- White front of a countertop robot; carries the face and the inner frame. 20,000 a year, kitchen use.
- Datum: face centre, x across, y up, depth z backwards. The face leans back 10°, its centre 205 mm above the table.
- Side shells, and below 20 mm above the table the base tray, meet it at z 12: head R110, R36 waists, legs splayed 21°, foot 198 wide. The side shells' 2.9 mm screws: radius 97.5, at 12° and 65° above horizontal, both sides, into bosses that meet this part at z 15.2.
- Glass 178 x 3 on 1 mm tape, front at z 0; display 165 x 100 behind.
- Bezel 205 across, skirt to z 5.2; four hooks 16 wide at radius 98.6, catching at z 13.5.
- Seats: frame (±56, 75), (±64, -73) at z 15; display carrier (±66, ±57) at z 12; camera (±11, 66.5) at z 12, its ring's spigot 14; microphone board (±33.5, -60) at z 11.7.
- Microphones x ±17, ±50 and a 3 mm lamp at x 0, all y -60.
- A 3 mm liner is bonded in round the cup opening: 182 wide, 11 to 97 above the table.

Nearly everything in the face locates on this piece, so I make it one PC-ABS moulding, with all the rear seats formed by the same core. Glass and tape total 4 mm, which puts the land at z 4. Land and bezel groove are both 2.5 mm thick, close to the 3 mm walls, to limit sink marks on a visible part. The rim round head and waists is 3.0 to 3.3 mm thick for the same reason: with a lip to carry, it would thicken to 4.8 mm at the seam, 1.8 over the wall, and could sink where it shows. Ribs on its inside do the lip's work. They are 1.5 mm thick at the root, half the wall, stand 14 to 21 mm apart and reach 3 mm past the seam. The rim's core tapers along the rounded front; a straight one would leave only about 1 mm at the head's front edge.

The bezel's hooks pass through four windows and catch on walls behind them. The shell screws sit in wells under the bezel, so none shows. Screw bosses are 6 mm across with 2.35 mm pilots for the 2.9 mm screws, and 4.8 with 1.8 for camera and microphones. Each microphone has a 2 mm sound tube.

Past the seam the ribs stand inside the side shells' 3 mm walls and clear them by 0.2 mm, so they line them up to within that; a 1.3 mm lip with a gap of 0.5 would do so only to within 0.5. The lowest ribs are at the waists. A rebate at z 5 takes the liner's edge, and R1.5 softens the arch's mouth. The feed is at the sole, out of sight.

The part in CadQuery (millimetres):

```python
"""Front shell."""

import math
import cadquery as cq

TILT, FACE_Z = 10, 205  # the head leans back
SIN, COS = math.sin(math.radians(TILT)), math.cos(math.radians(TILT))
HEAD = cq.Plane((0, 0, FACE_Z), (-1, 0, 0), (0, COS, -SIN))
DRAFT = 0.6
SLOPE = math.tan(math.radians(DRAFT))
PLAY = 0.3
BIG_PILOT = 2.35
BIG_CLEAR = 3.2
BIG_BOSS = 6
SMALL_PILOT = 1.8
SMALL_BOSS = 4.8
WELL = 6.2  # takes a screw's head
WALL = 3
FRONT = 3
SEAM = 12
BOTTOM, TRAY_TOP = 4, 20  # heights of the underside and the tray's seam
HEAD_R, BASE_HALF = 110, 99
LEG, WAIST_R = 21, 36  # slope of the legs, radius of the waist
FRONT_ROWS = [(FRONT, 6.3, 3.2), (3.7, 4.4, 2.1), (5, 2.7, 1.2), (7, 1.3, 0.55), (9.5, 0.4, 0.17), (SEAM, 0, 0)]  # depth, inset of head and of base
RIB, RIB_END, RIB_IN, RIB_GAP = 1.3, 15, 6, 0.2  # ribs that line up the side shells: thickness and depth of their tips, inset of their inner edge, gap to those shells
RIB_ANGLES, WAIST_RIBS = range(-42, 223, 11), [(66.4, -87), (64, -101)]  # round the head; inner ends of those at the waists
RIM_TAPER, RIM_LOW = 0.9, -116.5  # the rim's core narrows toward the rounded front; below this height the legs are cored straight, to let the liner in
REBATE = 5  # depth of the liner's edge in the front shell
CUP_Y = 52
THROAT = (CUP_Y, 0, 70.5, 26, 18, 18, 74, 11, 5)
ARCH_FRONT = [
    THROAT,
    (25, 3, 73, 25.5, 17.2, 17.2, 76.5, 12.5, 4.3),
    (-2, 6.5, 79.8, 24.5, 15.3, 15.3, 84, 16.3, 3.2),
    (-29, TILT, 91, 23, 11, 11, 97.5, LEG, 2),
    (-35, TILT, 94.2, 22.7, 9.7, 9.7, 101.3, 22, 1.8),
]
ARCH_CORNER, HUMP_FLAT, HUMP_FOOT = 24, 6, 26
MOUTH_ROUND = 1.5  # the blend round the arch's front mouth
LINER = 3
GLASS_R = 90
LAND, LAND_BACK, GROOVE, GROOVE_BACK = 4, 6.5, 5.2, 7.7  # the front shell's floor under glass and bezel
BEZEL_R = 102.5
HOOK_R = 98.6
HOOK_W = 16
HOOK_CATCH = 13.5
DISPLAY = (165, 100, 5.5)
CAMERA_Y = 66.5
CAMERA_SPIGOT = 14
CAMERA_SEAT = 12
CAMERA_PITCH = 22
CAMERA_SCREWS = [(-CAMERA_PITCH / 2, CAMERA_Y), (CAMERA_PITCH / 2, CAMERA_Y)]
MIC_Y = -60
MIC_X = (-50, -17, 17, 50)
MIC_SEAT = 11.7
MICS, MIC_SCREWS = [(x, MIC_Y) for x in MIC_X], [(-33.5, MIC_Y), (33.5, MIC_Y)]
CARRIER_SEAT = 12
CARRIER_SCREWS = [(x, y) for x in (-66, 66) for y in (-57, 57)]
SHELL_SCREW_R, SHELL_SCREW_ANGLES, SHELL_LUG = 97.5, (65, 12), 23  # under the bezel
SHELL_SCREWS = [
    (s * SHELL_SCREW_R * math.cos(math.radians(a)), SHELL_SCREW_R * math.sin(math.radians(a)))
    for s in (1, -1)
    for a in SHELL_SCREW_ANGLES
]
FRAME_SCREWS, FRAME_SEAT = [(56, 75), (-56, 75), (64, -73), (-64, -73)], 15


def polar(r, angle):
    return cq.Vector(r * math.cos(math.radians(angle)), r * math.sin(math.radians(angle)))


def flip(p):
    return cq.Vector(-p.x, p.y)


def cones(places, z, r0, r1, height):
    cone = cq.Solid.makeCone(r0, r1, height)
    return cq.Workplane(origin=(0, 0, z)).pushPoints(places).eachpoint(lambda loc: cone.moved(loc), True)


def post(places, d, root, tip):
    """Drafted round posts, d across at the tip; as a cut, wells that are d across at the bottom."""
    long = abs(tip - root)
    wide = d / 2 + long * SLOPE + 0.04
    radii = (wide, d / 2) if tip > root else (d / 2, wide)
    return cones(places, min(root, tip), *radii, long)


def rod(places, d, z0, z1):
    return cq.Workplane(origin=(0, 0, z0)).pushPoints(places).circle(d / 2).extrude(z1 - z0)


def lead_in(places, d, z, size=0.4):
    """A chamfer at the mouth of holes that open upward at z."""
    return cones(places, z - size, d / 2, d / 2 + size, size)


def boss(body, places, root, tip, floor, d=BIG_BOSS, pilot=BIG_PILOT):
    """Screw bosses, their pilot holes cored down to floor."""
    return (
        body.union(post(places, d, root, tip))
        .cut(post(places, pilot, tip, floor))
        .cut(lead_in(places, pilot, tip))
    )


def wall(x, y, width, height, root, tip):
    """A drafted block centred on x, y, which is its size at the tip."""
    more = 2 * abs(tip - root) * SLOPE
    return (
        cq.Workplane(origin=(x, y, root))
        .rect(width + more, height + more)
        .workplane(offset=tip - root)
        .rect(width, height)
        .loft(ruled=True)
    )


def turned(points):
    """A polygon of (r, z) revolved about z."""
    return cq.Workplane("XZ").polyline(points).close().revolve(360, (0, 0, 0), (0, 1, 0))


def keyhole(depth, r, inset=0.0):
    """The outline of head, waist and base at one depth."""
    corner_r = (TRAY_TOP - BOTTOM) / COS
    corner = cq.Vector(BASE_HALF - corner_r, (TRAY_TOP - FACE_Z + SEAM * SIN) / COS)
    out, along = polar(1, LEG), polar(1, LEG + 90)
    reach = corner.dot(out) + corner_r + WAIST_R
    waist = out * reach - along * math.sqrt((r + WAIST_R) ** 2 - reach**2)
    neck, hip = waist.normalized() * (r - inset), waist - out * (WAIST_R + inset)
    pinch = waist + ((neck + hip) * 0.5 - waist).normalized() * (WAIST_R + inset)
    knee, heel, sole = (corner + polar(corner_r - inset, a) for a in (LEG, (LEG - 90) / 2, -90))
    return (
        cq.Workplane(origin=(0, 0, depth))
        .moveTo(-neck.x, neck.y)
        .threePointArc((0, r - inset), neck)
        .threePointArc(pinch, hip)
        .lineTo(knee.x, knee.y)
        .threePointArc(heel, sole)
        .lineTo(-sole.x, sole.y)
        .threePointArc(flip(heel), flip(knee))
        .lineTo(-hip.x, hip.y)
        .threePointArc(flip(pinch), flip(neck))
        .close()
        .val()
    )


def arch(y, lean, half, widest, floor, hump, roof, side, camber, grow):
    """One section of the arch: a cambered roof, sloping sides, and a floor with a hump in its middle."""
    stretch = 1 / math.cos(math.radians(lean))
    floor, hump, roof = ((z - widest) * stretch for z in (floor, hump, roof))
    low, out, along, roof_r = cq.Vector(half + floor, 0), polar(1, side), polar(1, side + 90), 1000 / camber
    hub = cq.Vector(0, roof - roof_r)
    start = low + out * (-floor - ARCH_CORNER) - hub
    rise = start.dot(along)
    high = hub + start + along * (math.sqrt(rise**2 - start.Length**2 + (roof_r - ARCH_CORNER) ** 2) - rise)
    up = (high - hub).normalized()
    a, ab, b = (high + way.normalized() * (ARCH_CORNER + grow) for way in (up, up + out, out))
    c, cd, d = (low + polar(grow - floor, angle) for angle in (side, (side - 90) / 2, -90))
    middle = (HUMP_FLAT + HUMP_FOOT) / 2
    ramp = [
        cq.Vector(x, z - grow)
        for x, z in ((HUMP_FOOT, floor), (middle, floor), (middle, hump), (HUMP_FLAT, hump))
    ]
    return (
        cq.Workplane(cq.Plane(cq.Location((0, y, widest), (90 - lean, 0, 0))))
        .moveTo(-a.x, a.y)
        .threePointArc((0, roof + grow), a)
        .threePointArc(ab, b)
        .lineTo(c.x, c.y)
        .threePointArc(cd, d)
        .lineTo(ramp[0].x, ramp[0].y)
        .bezier(ramp)
        .lineTo(-ramp[-1].x, ramp[-1].y)
        .bezier([flip(p) for p in ramp[::-1]])
        .lineTo(-d.x, d.y)
        .threePointArc(flip(cd), flip(c))
        .lineTo(-b.x, b.y)
        .threePointArc(flip(ab), flip(a))
        .close()
        .val()
    )


def loft(wires):
    return cq.Workplane(obj=cq.Solid.makeLoft(wires))


def tunnel(grow=0.0):
    """The room in the arch, from its throat to the front, as seen from the head."""
    room = cq.Solid.makeLoft([arch(*row, grow) for row in ARCH_FRONT])
    return cq.Workplane(obj=HEAD.toLocalCoords(room))


back = FRONT + WALL
liner_edge = cq.Solid.extrudeLinear(tunnel(LINER + 0.15).section(REBATE).faces().val(), cq.Vector(0, 0, 3))
rim_room = loft([keyhole(z, HEAD_R - less, WALL + less) for z, less in ((back, RIM_TAPER), (SEAM + 0.3, 0))])

# the ribs root in the wall up to the seam, and clear the side shells past it
reach = loft([keyhole(z, HEAD_R, WALL - 0.5) for z in (back - 0.3, SEAM)]).union(
    loft([keyhole(z, HEAD_R, WALL + gap) for z, gap in ((SEAM - 1, RIB_GAP), (RIB_END + 1, RIB_GAP + 0.1))])
)
head_rib = wall(HEAD_R - RIB_IN / 2, 0, RIB_IN, RIB, back - 1, RIB_END)
rib_blocks = [head_rib.rotate((0, 0, 0), (0, 0, 1), angle).val() for angle in RIB_ANGLES]
for side in (-1, 1):
    for x, y in WAIST_RIBS:
        rib_blocks.append(wall(side * (x + 5), y, 10, RIB, back - 1, RIB_END).val())
ribs = cq.Workplane(obj=cq.Compound.makeCompound(rib_blocks)).intersect(reach)

sole = loft([keyhole(z, HEAD_R, WALL + (SEAM + 1 - z) * SLOPE) for z in (back, SEAM + 1)]).cut(
    cq.Workplane(origin=(0, RIM_LOW, 0)).box(2 * HEAD_R, 120 - RIM_LOW, 30, centered=(True, False, False))
)

shell = (
    loft([keyhole(z, HEAD_R - head + base, base) for z, head, base in FRONT_ROWS])
    .cut(rim_room)
    .cut(sole)
    .cut(tunnel())
)
mouth = [edge for wire in shell.faces("<Z").val().innerWires() for edge in wire.Edges()]
shell = shell.newObject(mouth).fillet(MOUTH_ROUND)
shell = shell.cut(liner_edge)

# floor under glass and bezel
shell = shell.union(
    turned([
        (0, back - 1),
        (HEAD_R - 4, back - 1),
        (HEAD_R - 4, GROOVE_BACK),
        (GLASS_R - 1, GROOVE_BACK),
        (GLASS_R - 3, LAND_BACK),
        (0, LAND_BACK),
    ])
)
shell = shell.union(ribs)
shell = shell.union(post(SHELL_SCREWS, WELL + 3.4, back, RIB_END + 0.2))

# catches for the bezel's hooks
catch = wall(HOOK_R + 1, 0, 1.8, HOOK_W, back, HOOK_CATCH)
for side in (0, 90, 180, 270):
    shell = shell.union(catch.rotate((0, 0, 0), (0, 0, 1), side))
shell = shell.cut(
    turned([
        (0, 0),
        (BEZEL_R + 0.2, 0),
        (BEZEL_R + 0.2, GROOVE),
        (GLASS_R + 0.3, GROOVE),
        (GLASS_R - 0.9, LAND),
        (0, LAND),
    ])
)
shell = shell.cut(
    cq.Workplane(origin=(0, 0, GROOVE - 1))
    .polarArray(HOOK_R - 1.25, 0, 360, 4)
    .rect(2.5, HOOK_W + 1)
    .extrude(GROOVE_BACK - GROOVE + 1)
)
shell = shell.cut(post(SHELL_SCREWS, WELL, LAND, RIB_END - 2.3))
shell = shell.cut(rod(SHELL_SCREWS, BIG_CLEAR, LAND, SHELL_LUG))
shell = shell.cut(
    cq.Workplane(origin=(0, 0, FRONT)).rect(DISPLAY[0] + 2 * PLAY, DISPLAY[1] + 2 * PLAY).extrude(SEAM)
)
shell = boss(shell, CARRIER_SCREWS, back, CARRIER_SEAT, LAND)
shell = boss(shell, FRAME_SCREWS, back, FRAME_SEAT, GROOVE + 1.5)
shell = boss(shell, CAMERA_SCREWS, back, CAMERA_SEAT, LAND + 1.4, SMALL_BOSS, SMALL_PILOT)
shell = boss(shell, MIC_SCREWS, back, MIC_SEAT, LAND + 1.4, SMALL_BOSS, SMALL_PILOT)
shell = shell.union(post(MICS, 6, back, MIC_SEAT - 0.7))  # sound tubes
shell = shell.cut(rod(MICS, 2, 0, MIC_SEAT))
shell = shell.cut(rod([(0, MIC_Y)], 3.1, 0, MIC_SEAT))  # status lamp
shell = shell.cut(rod([(0, CAMERA_Y)], CAMERA_SPIGOT + 0.1, 0, SEAM))

result = shell
```
